A stop gate rises in front of totes on a robot's conveyor. Your part guides it and holds its actuator. Zero is the centre of the actuator's upper mounting face.

Actuator: flange 58 x 34 with M4 threads at x ±23, body hanging 125 mm down, 10 mm push rod going up, 70 N at most. The gate stands on two 16 mm rods at x ±64. Each runs in two flanged ball bushes, 28 outside and 70 long including a 6 mm flange, with four M4 screws on a 38 mm circle; space them as far apart as is practical. The gate's foot comes down to 52 mm up.

The frame offers a 25 mm square tube with 3 mm corner radii behind: face 20 mm back, axis 14.5 up, with M6 x 40 screws through it at x ±42. An optical sensor hangs on the front, M4 at x ±32, 15 up. Totes push the gate forward with 300 N, 185 up. One per robot, 200 a year.

What matters is that the two bushes on each rod line up, or the gate binds. So the part is one piece of 6061 plate, milled as a bridge with two legs, and each leg is bored 28 mm right through in one pass.

The bridge is 30 mm thick and the legs drop 100 mm below it. The 130 mm bore just holds the two 64 mm bush bodies, one from each end, with their centres 72 mm apart. The upper bush then takes 150 x (185 + 71)/72 = 533 N. The legs are 42 x 40 mm, which leaves at least 6 mm of wall round the bore. Between them is an 86 mm opening for the actuator.

The tote's push tips the guide about the lower edge of the tube's flat face: 300 x 180/9.5/2 = 2.8 kN a screw. The M6 threads are therefore 17 mm deep, and the screws engage 15 of that. The bridge has a 13 mm hole for the push rod.

The model, in CadQuery:

```python
"""Gate guide. A bridge over the actuator, with two legs that are bored right through for a ball bush at each end."""

import math
import cadquery as cq

RIGHT = (1, 0, 0)
REAR = (0, 1, 0)
FRONT = (0, -1, 0)
UP = (0, 0, 1)
DOWN = (0, 0, -1)
CLEAR = {3: 3.4, 4: 4.5, 5: 5.5, 6: 6.6, 8: 9}  # ISO 273, medium
PITCH = {3: 0.5, 4: 0.7, 5: 0.8, 6: 1, 8: 1.25, 12: 1.75}
LEAD_IN = 0.5


def grid(us, vs):
    return [(u, v) for u in us for v in vs]


def about(centre, points):
    return [(centre[0] + u, centre[1] + v) for u, v in points]


def pm(size):
    return (size, -size)


def square_on(circle):
    """Four holes on a pitch circle, at the corners of a square."""
    return grid(pm(circle / math.sqrt(8)), pm(circle / math.sqrt(8)))


TUBE = 25
CHEEK_Z = (467, 703)
TIE_TUBE_Z = CHEEK_Z[0] - TUBE / 2
GUIDE, GUIDE_Z, GUIDE_LEG, GUIDE_LEG_R = (170, 40, 30), 440, (42, 100), 10
BALL_BUSH = (28, 70)
BALL_BUSH_SCREWS = square_on(38)
GATE_RODS = grid(pm(64), [0])
PUSH_ROD_D = 10
GUIDE_SCREWS, ACTUATOR_HOLES, LINK_HOLES = grid(pm(42), [TIE_TUBE_Z]), grid(pm(23), [0]), grid(pm(32), [GUIDE_Z + 15])


def spots(way, level, points):
    """Places on a face that looks toward way and lies at level; points are the two other coordinates, in x y z order."""
    k = [abs(c) for c in way].index(1)
    return [cq.Plane((*p[:k], level, *p[k:]), RIGHT, way).location for p in points]


def tapped(way, level, points, d, depth):
    """Blind threads, with the tap drill's run-out and point below them."""
    core, deep = d - PITCH[d], depth + 3 * PITCH[d]
    thread = (
        cq.Workplane("XZ")
        .polyline([
            (0, 0),
            (d / 2, 0),
            (d / 2, -depth),
            (core / 2, -depth),
            (core / 2, -deep),
            (0, -deep - 0.18 * core),
        ])
        .close()
        .revolve(360, (0, 0, 0), (0, 1, 0))
        .val()
    )
    return cq.Workplane("XY").newObject([thread.moved(spot) for spot in spots(way, level, points)])


(w, l, h), (leg_w, drop) = GUIDE, GUIDE_LEG
screws = [p for at in GATE_RODS for p in about(at, BALL_BUSH_SCREWS)]
top = cq.Workplane("XY", origin=(0, 0, h))

gap = (
    cq.Workplane("XY", origin=(0, 0, -drop))
    .box(w - 2 * leg_w, l, 2 * drop)
    .edges("|Y")
    .fillet(GUIDE_LEG_R)
)

result = (
    cq.Workplane("XY", origin=(0, 0, -drop))
    .box(w, l, h + drop, centered=(True, True, False))
    .edges("|Y")
    .fillet(2)
    .cut(gap)
    .copyWorkplane(top)
    .pushPoints(GATE_RODS)
    .hole(BALL_BUSH[0], h + drop)
    .edges("%CIRCLE")
    .filter(lambda e: e.radius() > GUIDE_LEG_R + 1)
    .chamfer(LEAD_IN)
    .cut(tapped(UP, h, screws, 4, 10))
    .cut(tapped(DOWN, -drop, screws, 4, 10))
    .copyWorkplane(top)
    .pushPoints([(0, 0)])
    .hole(PUSH_ROD_D + 3, h)
    .copyWorkplane(top)
    .pushPoints(ACTUATOR_HOLES)
    .hole(CLEAR[4], h)
    .cut(tapped(REAR, l / 2, about((0, -GUIDE_Z), GUIDE_SCREWS), 6, 17))
    .cut(tapped(FRONT, -l / 2, about((0, -GUIDE_Z), LINK_HOLES), 4, 10))
)
```
